- Carries patch cords across the front of a sliding fibre drawer and out at both sides. It is also the drawer's handle.
- Datum: front face of the drawer's steel bar y = 0, forward positive; x from the middle; z from the enclosure's underside.
- Bar: twelve holes for M4 screws at z = 45.5, pitch 35.3. All but the middle two take screws, which also hold cord guides. The inner guides have 4 mm pegs 16 below their screws. The outer two turn 18 degrees, with pegs 7 from their pivots.
- Drawer floor: underside at z = 11.5; five M4 screws at y = -20, x = 0, ±70.6 and ±141.2.
- Cassette flanges reach down to z = 52.
- It slides over a pan floor at z = 1.5, 7.5 mm high door stops at x = ±103 to 115, and side walls up to z = 26 between x = ±214 and 221.5.
- Limits: 482.6 mm wide, 99 mm forward.
- Cord bends at least 15 mm; flame class V-0.
- Load: 60 N by hand, 90 mm forward.
- 4,000 a year.

Cords must cross the side walls, so the floor rises in a wave and falls again outside them. The wave and the exits have a 20 mm radius on the cord side. The crest's underside is at z = 31 at the back. Its lowest point over the 26 mm walls, at their inner side near the front, is about z = 26.5. Overall width is 481.6 mm.

It is moulded in V-0 PC-ABS with 2.5 mm walls, drawn along its depth. The floor falls 2 degrees forward, which serves as draft. The back wall ends at z = 51.5, under the cassette flanges.

As a handle, the floor would bend if held only at the wall. A shelf therefore reaches 28 mm back under the drawer's floor for the five screws. Ten ribs, 1.8 mm thick, run from it forward under the trough. They go down to z = 3, clear of the pan, and stand either side of the door stops. A slide in the mould forms ribs and shelf.

Screw holes are 5 mm for M4, to allow for shrinkage along the row. Curved slots take the outer guides' pegs.

The model, in CadQuery:

```python
"""Trough. Here y runs backward from the bar's front face, so forward is negative."""

from math import cos, degrees, radians, sin, tan
import cadquery as cq

T = 1.5
WALL = 2.5
DRAFT = 1
SLOPE = tan(radians(DRAFT))
PEG_HOLE = 4.4
PLATE_Z = 13
BAYS, PITCH = 12, 35.3
BAY_X = [(i - (BAYS - 1) / 2) * PITCH for i in range(BAYS)]
BAY_Z = 59
BAY_RIM = 7
MOUNT_Z = 45.5  # the row of screws for the cord guides: fingers, and a retainer at each end
TROUGH_L, TROUGH_FALL, TROUGH_ROOT = 97, 2, 3
TROUGH_Z = BAY_Z - BAY_RIM - 0.5  # its wall ends under the cassettes' flanges
FLOOR_Z, CREST_X, WAVE_R, WAVE_UP, WAVE_DOWN = 15, 221, 20, 58, 75
RIM_X, RIM_L, RIM_T = 215, 8, 2
TROUGH_HOLE = 5  # leaves room for shrinkage across the row
SHELF_X, SHELF_L, SHELF_SCREW = 4.6 * PITCH, 28, 20  # a shelf, screwed under the drawer's floor
SHELF_HOLES = [(k * PITCH, SHELF_SCREW) for k in (-4, -2, 0, 2, 4)]
KEEL_T, KEEL_Z, KEEL_FULL, KEEL_L = 1.8, 3, 10, 88  # ribs under shelf and floor
FINGER_PEG = 16
RETAINER_TURN = 18
RETAINER_PEG = 7


def trough_floor(below=0, down=WAVE_DOWN):
    """The right half of the floor's section: flat, up in a wave, and over the crest to the exit.

    Its points are the start, the end of the flat, and the middle and end of each arc.
    """
    up, down = radians(WAVE_UP), radians(down)
    flat, crest = CREST_X - 2 * WAVE_R * sin(up), FLOOR_Z + WAVE_R * (1 - 2 * cos(up))
    r_wave, r_crest = WAVE_R + below, WAVE_R - below
    wave = [(flat + r_wave * sin(a), FLOOR_Z + WAVE_R - r_wave * cos(a)) for a in (0, up / 2, up)]
    over = [(CREST_X + r_crest * sin(a), crest + r_crest * cos(a)) for a in ((down - up) / 2, down)]
    return [(0, FLOOR_Z - below), *wave, *over]


def draw_floor(points):
    """The floor's line, drawn from the middle to the exit."""
    start, flat, wave, rise, crest, end = points
    return (
        cq.Workplane("XZ")
        .moveTo(*start)
        .lineTo(*flat)
        .threePointArc(wave, rise)
        .threePointArc(crest, end)
    )


# the floor falls forward, as draft
FALL = cq.Vector(0, -cos(radians(TROUGH_FALL)), -sin(radians(TROUGH_FALL)))
SHELF_TOP = (SHELF_L, PLATE_Z - T - SHELF_L * SLOPE / 2), (0, PLATE_Z - T)


def trough_rib():
    """Deepest under the wall; it runs out into the floor and the shelf."""
    floor, shelf = FLOOR_Z - WALL + 0.1, PLATE_Z - T - WALL + 0.1
    side = (
        cq.Workplane("YZ")
        .polyline([
            (-KEEL_L, floor + KEEL_L * FALL.z),
            (-2 * KEEL_FULL, KEEL_Z),
            (KEEL_FULL, KEEL_Z),
            (SHELF_L - 1, shelf - WALL),
            (SHELF_L - 1, shelf),
            (-1, shelf),
            (-1, floor),
        ])
        .close()
        .extrude(KEEL_T, both=True)
    )
    return (
        cq.Workplane("XY", origin=(0, 0, FLOOR_Z))
        .rect(KEEL_T, 2 * TROUGH_L)
        .extrude(-FLOOR_Z, taper=DRAFT / 2)
        .intersect(side)
    )


top, under = trough_floor(), trough_floor(WALL)
tip_x, tip_z = top[-1]

floor_section = (
    draw_floor(top)
    .lineTo(*under[5])
    .threePointArc(under[4], under[3])
    .threePointArc(under[2], under[1])
    .lineTo(*under[0])
    .close()
)
trough = cq.Workplane(obj=cq.Solid.extrudeLinear(floor_section.val(), [], FALL * TROUGH_L))

# The wall covers all that lies above the floor's underside
wall_section = (
    draw_floor(under)
    .lineTo(tip_x, tip_z)
    .lineTo(tip_x + 0.5, tip_z)
    .lineTo(tip_x + 0.5, TROUGH_Z)
    .lineTo(0, TROUGH_Z)
    .close()
)
trough = trough.union(cq.Workplane(obj=cq.Solid.extrudeLinear(wall_section.val(), [], FALL * WALL)))

# A cove along the floor's root
floor_length = top[1][0] + WAVE_R * radians(2 * WAVE_UP + WAVE_DOWN)
cove_path = draw_floor(trough_floor(down=WAVE_DOWN - degrees(0.03 * floor_length / WAVE_R))).wire()
cove_y, cove_z = 0.1 - WALL - TROUGH_ROOT, FLOOR_Z - 0.3 + TROUGH_ROOT
cove = (
    cq.Workplane("YZ")
    .moveTo(cove_y, cove_z - TROUGH_ROOT)
    .threePointArc(
        (cove_y + TROUGH_ROOT * sin(radians(45)), cove_z - TROUGH_ROOT * cos(radians(45))),
        (cove_y + TROUGH_ROOT, cove_z),
    )
    .lineTo(cove_y + TROUGH_ROOT + 1, cove_z)
    .lineTo(cove_y + TROUGH_ROOT + 1, cove_z - TROUGH_ROOT - 1)
    .lineTo(cove_y, cove_z - TROUGH_ROOT - 1)
    .close()
    .sweep(cove_path, transition="transformed")
)
trough = trough.union(cove)

# A rim stiffens each wing
rim_top = TROUGH_Z - 0.3
for x, z in ((tip_x - RIM_T, tip_z + 0.2), (RIM_X, rim_top - RIM_T)):
    trough = trough.union(
        cq.Workplane("XZ", origin=(x, 0, z))
        .rect(tip_x - x, rim_top - z, centered=False)
        .extrude(-RIM_L, taper=DRAFT)
    )

trough = trough.cut(
    cq.Workplane("XZ")
    .pushPoints([(x, MOUNT_Z) for x in BAY_X if x > 0])
    .circle(TROUGH_HOLE / 2)
    .extrude(WALL)
)
trough = trough.cut(
    cq.Workplane("XZ")
    .pushPoints([(x, MOUNT_Z - FINGER_PEG) for x in BAY_X[:-1] if x > 0])
    .circle(PEG_HOLE / 2)
    .extrude(WALL)
)


# The retainer's peg swings in a slot
def swing(r, turn):
    """The point at radius r about the last screw, turned down."""
    return BAY_X[-1] + r * cos(radians(turn)), MOUNT_Z - r * sin(radians(turn))


outer, inner = RETAINER_PEG + PEG_HOLE / 2, RETAINER_PEG - PEG_HOLE / 2
trough = trough.cut(
    cq.Workplane("XZ")
    .moveTo(*swing(outer, 0))
    .threePointArc(swing(outer, RETAINER_TURN / 2), swing(outer, RETAINER_TURN))
    .tangentArcPoint(swing(inner, RETAINER_TURN), relative=False)
    .threePointArc(swing(inner, RETAINER_TURN / 2), swing(inner, 0))
    .tangentArcPoint(swing(outer, 0), relative=False)
    .close()
    .extrude(WALL)
)

# Ribs run from under the floor back to a shelf, so that the trough serves as the drawer's grip
trough = trough.union(
    cq.Workplane("YZ")
    .polyline([
        (-WALL, FLOOR_Z - 1),
        (-WALL, PLATE_Z - T - WALL),
        (SHELF_L, PLATE_Z - T - WALL),
        *SHELF_TOP,
        (0, FLOOR_Z - 1),
    ])
    .close()
    .extrude(SHELF_X)
)
rib = trough_rib()
for x in BAY_X[:-1]:
    if x > 0:
        trough = trough.union(rib.translate((x, 0, 0)))

trough = trough.mirror("YZ", union=True)
trough = trough.cut(
    cq.Workplane("XY").pushPoints(SHELF_HOLES).circle(TROUGH_HOLE / 2).extrude(PLATE_Z)
)

result = trough
```
